A glass lifter hangs from a crane by the eye of a flat webbing sling, and this pin holds that eye in the head of the lifting arm. The head has two steel cheeks, each 12 mm thick, with their inner faces 80 mm apart and a 25 mm hole through both; the sling between them is 72 mm wide. A self-locking M12 nut retains the pin, on a washer 35 mm across and 5 mm thick. The pin carries 11 kN across its middle, swings with the load outdoors, and must not work out sideways, yet the sling has to be exchangeable in the depot. 150 are needed a year.

The whole load hangs on this pin, so bending sets its size. Taken as a point load at mid-span, 5.5 kN × 46 mm = 253 N m. On a 24.8 mm journal that is 169 MPa, well below the yield of 42CrMo4. The journal leaves 0.2 mm in the 25 mm holes, so the pin slides out by hand.

It is turned from bar. A 34 mm head, 4 mm thick, stops one end. The other end steps down to an M12 thread, because a nut there only retains the pin and carries none of the load. The journal is 103.5 mm long against 104 mm over the cheeks, so the nut clamps the cheeks through its washer and not the journal's shoulder. The washer must never be left out: the nut is 18 mm across flats and would pass through the 25 mm hole. A 3 mm relief lets the thread run out before that shoulder. Both ends are chamfered by 1 mm.

A plain round head would give a spanner no hold, so the pin would spin with the self-locking nut and the sling could not be exchanged properly. The head therefore has two milled flats, 30 mm across; it still overlaps the 25 mm hole by 2.5 mm at each flat.

The part in CadQuery (millimetres):

```python
"""Sling pin."""

import cadquery as cq

LEAD = 1  # chamfer on the head, the journal and the thread's end
PLATE_T = 12  # each cheek
PIN_D = 25
ARM_W = 80
SLING_PLAY, SLING_HEAD_D, SLING_HEAD = 0.2, 34, 4
SLING_GRIP, SLING_THREAD, SLING_THREAD_L, SLING_RELIEF_D, SLING_RELIEF = ARM_W + 2 * PLATE_T, 12, 23, 9.4, 3
SLING_JOURNAL = SLING_GRIP - 0.5  # the nut clamps the cheeks
SLING_FLATS = 30  # across the head, for a spanner


def half_section(*points):
    """Half the section of a round piece, as (diameter, height)."""
    return cq.Workplane("XZ").polyline([(d / 2, z) for d, z in points]).close()


journal, neck, tip = PIN_D - SLING_PLAY, SLING_JOURNAL + SLING_RELIEF, SLING_JOURNAL + SLING_THREAD_L
pin = half_section(
    (0, -SLING_HEAD), (SLING_HEAD_D - 2 * LEAD, -SLING_HEAD), (SLING_HEAD_D, LEAD - SLING_HEAD), (SLING_HEAD_D, 0), (journal, 0), (journal, SLING_JOURNAL - LEAD),
    (journal - 2 * LEAD, SLING_JOURNAL), (SLING_RELIEF_D, SLING_JOURNAL), (SLING_RELIEF_D, neck), (SLING_THREAD, neck), (SLING_THREAD, tip - LEAD),
    (SLING_THREAD - 2 * LEAD, tip), (0, tip),
).revolve(360, (0, 0), (0, 1))
flats = (
    cq.Workplane("XY")
    .pushPoints([(side * (SLING_FLATS + SLING_HEAD_D) / 2, 0) for side in (-1, 1)])
    .rect(SLING_HEAD_D, SLING_HEAD_D)
    .extrude(-SLING_HEAD)
)

result = pin.cut(flats)
```
